Each of the two cylinders in our dry vacuum pump needs a part that carries its sleeve between crankcase and valve plate: 20,000 a year. Heights are from the crankcase deck, the rest from the cylinder's axis.

- Deck: 107 mm square outside, open inside to about 100 mm but for a boss under each screw and under the dowel, 9.7 mm wide at its face.
- Valve plate: underside at 27.5 mm, within 0.03, because the piston stops 0.45 mm below it. It bears on an 88 mm round pad and on a small pad at each screw.
- Sleeve: 79 mm outside, with a flange 83.9 mm wide and 3 mm thick at its top, flush under the plate.
- Four M5 screws at ±32 and ±48 mm pass through, tightened to 4 N m, or about 4 kN each.
- A 4 mm dowel, 48 mm to the rear, passes through too.

Fan air rises from the crankcase, must wash the sleeve, and leaves between the plate's pads. Surrounding air reaches 40 °C.

The sleeve has to be held at its flange while air flows round it, so this is a ring inside a square shell, joined by seven ribs 3.5 mm wide and the dowel's boss. The ribs are only about 8 mm deep, at the top, which leaves the sleeve's lower part open to the air.

It is die-cast in A380. The shell is 108 mm square at the top and drafts to 107 mm at the deck. Its wall goes from 3.4 mm down to 2.4 mm.

Top and bottom are milled to 27.5 mm, since any error here goes straight into the 0.45 mm piston gap. A socket 84 mm wide and 3 mm deep centres the flange and sets it flush, so the plate clamps sleeve and spacer together.

The screws run through full-height bosses. At the foot a boss has 63 mm² round its 5.5 mm hole, and the deck's boss alone backs 51 mm² of it, so 4 kN gives at most 79 MPa. The 4.2 mm dowel hole has no partner at the front, so the part cannot be turned back to front. Upside down it still passes over the dowel, but the sleeve then sits 16 mm low, which shows at once.

The model, in CadQuery:

```python
"""Spacer."""

from math import radians, sqrt, tan
import cadquery as cq

DRAFT, CORE_DRAFT, STOCK = 1, 2, 0.4
BOSS_D = 10.5
BLOCK, CORNER = 108, 3
SPACER_H, SPACER_WALL = 27.5, 3.4
SCREW_X, SCREW_Y = 32, 48
DOWEL_D = 4
DOWEL_Y = SCREW_Y
SLEEVE_D = 79
FLANGE_D = 84
FLANGE_T = 3
HEAD_SCREWS = [(i * SCREW_X, j * SCREW_Y) for j in (-1, 1) for i in (-1, 1)]


def lean(length, angle=DRAFT):
    return length * tan(radians(angle))


def rounded_square(size):
    return cq.Sketch().rect(size, size).vertices().fillet(CORNER)


def pins(places, z, way, d, length, draft=CORE_DRAFT):
    """Drafted bosses or cores for holes, which narrow along way."""
    pin = cq.Solid.makeCone(d / 2, d / 2 - lean(length, draft), length, dir=cq.Vector(*way))
    return cq.Workplane("XY", origin=(0, 0, z)).pushPoints(places).eachpoint(pin, useLocalCoordinates=True)


def spacer_casting():
    """A square shell; inside it a ring on ribs carries the sleeve and lets cooling air past."""
    top_z, height, inside = SPACER_H + STOCK, SPACER_H + 2 * STOCK, BLOCK - 2 * SPACER_WALL
    top = cq.Plane(origin=(0, 0, top_z), xDir=(1, 0, 0), normal=(0, 0, -1))
    up, down = (0, 0, 1), (0, 0, -1)

    spacer = cq.Workplane(top).placeSketch(rounded_square(BLOCK)).extrude(height, taper=DRAFT)
    cavity = (
        cq.Workplane("XY", origin=(0, 0, -STOCK))
        .placeSketch(rounded_square(inside + 2 * lean(height)))
        .extrude(height, taper=DRAFT)
    )
    spacer = (
        spacer.cut(cavity)
        .union(pins(HEAD_SCREWS + [(0, DOWEL_Y)], top_z, down, BOSS_D + 1, height, DRAFT))
        .union(pins([(0, 0)], top_z, down, FLANGE_D + 5, 9))
    )
    for angle, length in ((0, inside + 2), (90, inside + 2), (45, inside * sqrt(2)), (135, inside * sqrt(2))):
        rib = cq.Workplane(top).rect(length, 3.5).extrude(8, taper=CORE_DRAFT)
        spacer = spacer.union(rib.rotate((0, 0, 0), (0, 0, 1), angle))
    return (
        spacer.cut(pins([(0, 0)], top_z - 9, up, SLEEVE_D + 1.2, 9))
        .cut(pins(HEAD_SCREWS, -STOCK, up, 5.2, height, DRAFT))
        .cut(pins([(0, DOWEL_Y)], -STOCK, up, DOWEL_D - 0.2, height, DRAFT))
    )


result = (
    spacer_casting()
    .intersect(cq.Workplane("XY").box(2 * BLOCK, 2 * BLOCK, SPACER_H, centered=(True, True, False)))
    .copyWorkplane(cq.Workplane("XY", origin=(0, 0, SPACER_H)))
    .circle(FLANGE_D / 2)
    .cutBlind(-FLANGE_T)
    .pushPoints(HEAD_SCREWS)
    .hole(5.5)
    .pushPoints([(0, DOWEL_Y)])
    .hole(DOWEL_D + 0.2)
)
```
